- Upper half of a robot's probe housing; it carries the servo that feeds the probe. Two a year.
- Datum: centre of the joint with the lower half, a tube 110 mm outside and 94 inside. x points toward the servo, z up.
- Lower half: three M3 inserts at radius 51, at 20°, 140° and 260°.
- Servo: 20 mm wide, standing on end at z 24, ears against x 36, shaft inward. Its lower ear has holes at y ±5, z 19.5. It twists with up to 0.8 N m about its shaft.
- Guide dowel, 6 mm, hanging at x 32, y −9.2, top at z 12. It must stand square.
- Circuit board underside at z 10, with M3 holes at x ±33.5, y 23.
- The bore's middle stays open for the probe.

This shape joins a tube, a servo seat and several lugs, and two a year pay for no tooling. It is printed in white PETG, standing on the joint face. The seat and cheeks grow out of the wall at 45°, so they need no support.

The tube continues at 110/94 mm to z 29.5. Three M3 × 30 screws pass down its 8 mm wall, with their heads sunk.

The servo stands between two cheeks 20.4 mm apart and 4 mm thick, which rise 25 mm above the rim. They take its twist: 0.8/0.025 = 32 N. Two M4 inserts hold the lower ear. A 6 mm hole through the far wall, opposite each, lets a driver reach the screw.

Printed holes are not accurate enough for the dowel. Its seat, 12 mm deep, is reamed to 5.97 mm in a jig, square to the joint face, and the dowel is pressed in. Two posts with M3 inserts carry the board at z 10.

The model, in CadQuery:

```python
"""Housing top. Upper half, standing on z = 0: the rim, a seat and two cheeks for the feed servo, a lug for the guide rod, and two posts for the hub board."""

import math
import cadquery as cq

SERVO_TAIL, TAIL_GAP = 35.25, 0.5  # a leg servo's axis to its tail, not the feed servo's; the gap lets the screws find their threads
THIGH_L = 2 * SERVO_TAIL + TAIL_GAP  # thigh axis to ankle axis: two servos tail to tail
ANKLE_Z = 42
HIP_Z = ANKLE_Z + THIGH_L
M2, M25, M3, M4 = 2, 2.5, 3, 4
CLEAR = {M2: 2.4, M25: 2.9, M3: 3.4, M4: 4.5}
HEAD_BORE = 6  # round an M3 cap head
INSERT_D, INSERT_L, INSERT_HOLE = {M3: 4, M4: 5}, {M3: 5, M4: 6}, {M3: 6, M4: 7}
SPOKE_Z = HIP_Z - 11.5
HOUSING_R, HOUSING_BORE_R = 55, 47
HOUSING_TOP_Z = 140
SPLIT_Z = SPOKE_Z + 9  # between the two printed halves
RIM_SCREW_R, RIM_SCREW_ANGLE, RIM_SCREW_L = 51, 20, 30
CHEEK_X, CHEEK_T, CHEEK_H, CHEEK_SHORT, CHEEK_LONG, CHEEK_PLAY = 25, 4, 25, 12, 37, 0.2
FEED_L = 40.4
FEED_W = 20
EAR_HOLES = (49.5, 10)
SEAT_X, SEAT_Z, SEAT_H, DRIVER_WAY = 36, SPLIT_Z + 24, 10, 6  # the step that takes its lower ear
EAR_Z = SEAT_Z + (FEED_L - EAR_HOLES[0]) / 2
ROD_SEAT = 5.97
ROD_SEAT_L = 12
ROD_BOSS_D = 10
ROD_LEAD = 0.5
ROD_AT = (32, (ROD_BOSS_D - FEED_W) / 2 - CHEEK_PLAY - CHEEK_T)  # under the servo and its long cheek
HUB_Z = SPLIT_Z + 10
HUB_SCREWS = [(-33.5, 23), (33.5, 23)]


def polar(r, angle):
    return r * math.cos(math.radians(angle)), r * math.sin(math.radians(angle))


EAR_SCREWS = [(y, EAR_Z) for y in (-EAR_HOLES[1] / 2, EAR_HOLES[1] / 2)]
RIM_SCREWS = [polar(RIM_SCREW_R, RIM_SCREW_ANGLE + 120 * k) for k in range(3)]

high, seat, half = HOUSING_TOP_Z - SPLIT_Z, SEAT_Z - SPLIT_Z, FEED_W / 2 + CHEEK_PLAY
wall_in, wall_out, short, long = HOUSING_BORE_R, HOUSING_R - 2, CHEEK_X + CHEEK_SHORT, CHEEK_X + CHEEK_LONG

top = (
    cq.Workplane("XY")
    .circle(HOUSING_R)
    .circle(HOUSING_BORE_R)
    .extrude(high)
    .faces(">Z")
    .edges()
    .chamfer(0.8)
)
top = top.cut(
    cq.Workplane("XY", origin=(0, 0, seat)).box(2 * HOUSING_R, 2 * half, high, centered=(False, True, False))
)
top = top.union(
    cq.Workplane("XZ")
    .polyline([(SEAT_X, seat), (SEAT_X, seat - SEAT_H), (wall_in, seat - SEAT_H - wall_in + SEAT_X), (wall_in, seat)])
    .close()
    .extrude(half, both=True)
)

long_cheek = [(wall_out, high - long + wall_out), (long, high), (long, high + CHEEK_H)]
short_cheek = [(wall_in, high), (short, high), (short, high + CHEEK_H)]
for y, outline in ((-half, long_cheek), (half + CHEEK_T, short_cheek)):
    top = top.union(
        cq.Workplane("XZ", origin=(0, y, 0))
        .polyline([(CHEEK_X, high), (wall_in, high - wall_in + CHEEK_X), *outline, (CHEEK_X, high + CHEEK_H)])
        .close()
        .extrude(CHEEK_T)
    )

top = top.union(
    cq.Workplane("XY", origin=(*ROD_AT, 0))
    .moveTo(0, -ROD_BOSS_D / 2)
    .lineTo(SEAT_X - ROD_AT[0], -ROD_BOSS_D / 2)
    .lineTo(SEAT_X - ROD_AT[0], ROD_BOSS_D / 2)
    .lineTo(0, ROD_BOSS_D / 2)
    .threePointArc((-ROD_BOSS_D / 2, 0), (0, -ROD_BOSS_D / 2))
    .close()
    .extrude(ROD_SEAT_L)
)
top = top.union(
    cq.Workplane("XY", origin=(SEAT_X, ROD_AT[1], 0))
    .box(wall_in - SEAT_X, ROD_BOSS_D, seat, centered=(False, True, False))
)
top = (
    top.copyWorkplane(cq.Workplane(cq.Plane((*ROD_AT, 0), (1, 0, 0), (0, 0, -1))))
    .cskHole(ROD_SEAT, ROD_SEAT + 2 * ROD_LEAD, 90, depth=ROD_SEAT_L)
)
top = (
    top.copyWorkplane(cq.Workplane("YZ", origin=(SEAT_X, 0, -SPLIT_Z)))
    .pushPoints(EAR_SCREWS)
    .circle(INSERT_D[M4] / 2)
    .cutBlind(INSERT_HOLE[M4])
    .pushPoints(EAR_SCREWS)
    .circle(DRIVER_WAY / 2)
    .cutBlind(-2 * HOUSING_R)  # through the far wall
)

for x, y in HUB_SCREWS:
    angle = math.degrees(math.atan2(y, x))
    top = top.union(
        cq.Workplane("XY")
        .pushPoints([polar(math.hypot(x, y) + 4, angle)])
        .slot2D(16, 8, angle)
        .extrude(HUB_Z - SPLIT_Z)
    )
top = (
    top.copyWorkplane(cq.Workplane("XY", origin=(0, 0, HUB_Z - SPLIT_Z)))
    .pushPoints(HUB_SCREWS)
    .hole(INSERT_D[M3], INSERT_HOLE[M3])
)
top = (
    top.copyWorkplane(cq.Workplane("XY", origin=(0, 0, high)))
    .pushPoints(RIM_SCREWS)
    .cboreHole(CLEAR[M3], HEAD_BORE, high - RIM_SCREW_L + INSERT_L[M3])
)

result = top
```
